Two of these legs form the mast by which a tractor carries a sprayer. Heights are measured along the leg from the frame's foot, widths from the mast's midplane.

- Below, the leg's outer face lies 193 mm out, against a brace. M10 bolts pass at heights 27, 77, 145 and 205.
- A control post pivots on an M10 carriage bolt at 302, whose square neck sits in the leg.
- At 641 a 19 mm top pin joins both legs, with 52 mm clear between them.
- A 32 mm square cross tube is welded to the front edge, centred at 269. A cross-piece at 450 is welded between the legs, and a corner plate inside each leg's knee, to take their twist.
- Pull on each leg at the top pin: 3.4 kN forward, bumps included.
- 2,400 a year; outdoors.

The pull is fore and aft, so I set a flat on edge to it: 50 × 12 mm in S355, which welds well. At the cross tube's upper edge, height 285, the moment is 3.4 kN × 356 mm = 1.2 kN m. Over 5,000 mm³ that is 242 MPa, against a yield of 355.

The leg rises straight to a knee at 360, clear of the post's bolt, leans in at 36°, and straightens again so that the pin passes square through it. It is laser-cut and bent on the press brake with an inside radius of 36 mm, three times the thickness.

Every hole lies on the centreline, so one piece turned round serves both sides. The bolt holes are 11 mm squares, and the pin's hole is 19.7 mm, which leaves play after powder coating. The leg ends at 672 with 15 mm corners.

CAD program (CadQuery, mm):

```python
"""Hitch leg."""

import math
import cadquery as cq

SHEET = 4
WEB_X = 197
LEG_W = 50
LEG_T = 12
LEG_BEND_R = 36
LEG_ENDS = (8, 672)
KNEE = 360
SLANT = 36
LUG_GAP = 52
LEG_HOLES = (27, 77, 145, 205)
POST_AT = 302
TOP_PIN_AT = 641
LEG_X = WEB_X - SHEET - LEG_T
TOP_PIN_D = 19


def square(d, spots):
    """Sketches the holes that keep carriage bolts from turning."""
    return cq.Sketch().push(spots).rect(d + 1, d + 1).reset().vertices().fillet(1)


def corner(x, z):
    """Selects the edge across the leg at a corner of its section."""
    return cq.selectors.NearestToPointSelector((x, 0, z))


low, high = LEG_X + LEG_T / 2, (LUG_GAP + LEG_T) / 2
top_bend = KNEE + (low - high) / math.tan(math.radians(SLANT))

# Corners of the two skins, half a thickness either side of the middle line
half = LEG_T / 2
mitre = half * math.tan(math.radians(SLANT / 2))
knee_in, knee_out = (low - half, KNEE - mitre), (low + half, KNEE + mitre)
top_in, top_out = (high + half, top_bend + mitre), (high - half, top_bend - mitre)

leg = (
    cq.Workplane("XZ")
    .workplane(offset=-LEG_W / 2)
    .polyline([
        (low + half, LEG_ENDS[0]),
        knee_out,
        top_in,
        (high + half, LEG_ENDS[1]),
        (high - half, LEG_ENDS[1]),
        top_out,
        knee_in,
        (low - half, LEG_ENDS[0]),
    ])
    .close()
    .extrude(LEG_W)
)
leg = leg.edges(corner(*knee_in) + corner(*top_in)).fillet(LEG_BEND_R)
leg = leg.edges(corner(*knee_out) + corner(*top_out)).fillet(LEG_BEND_R + LEG_T)
leg = leg.edges("|X and >Z").fillet(15)

bolt_holes = (
    cq.Workplane("YZ")
    .placeSketch(square(10, [(0, z) for z in (*LEG_HOLES, POST_AT)]))
    .extrude(WEB_X)
)
pin_hole = (
    cq.Workplane("YZ")
    .moveTo(0, TOP_PIN_AT)
    .circle(TOP_PIN_D / 2 + 0.35)
    .extrude(WEB_X)
)

result = leg.cut(bolt_holes).cut(pin_hole)
```
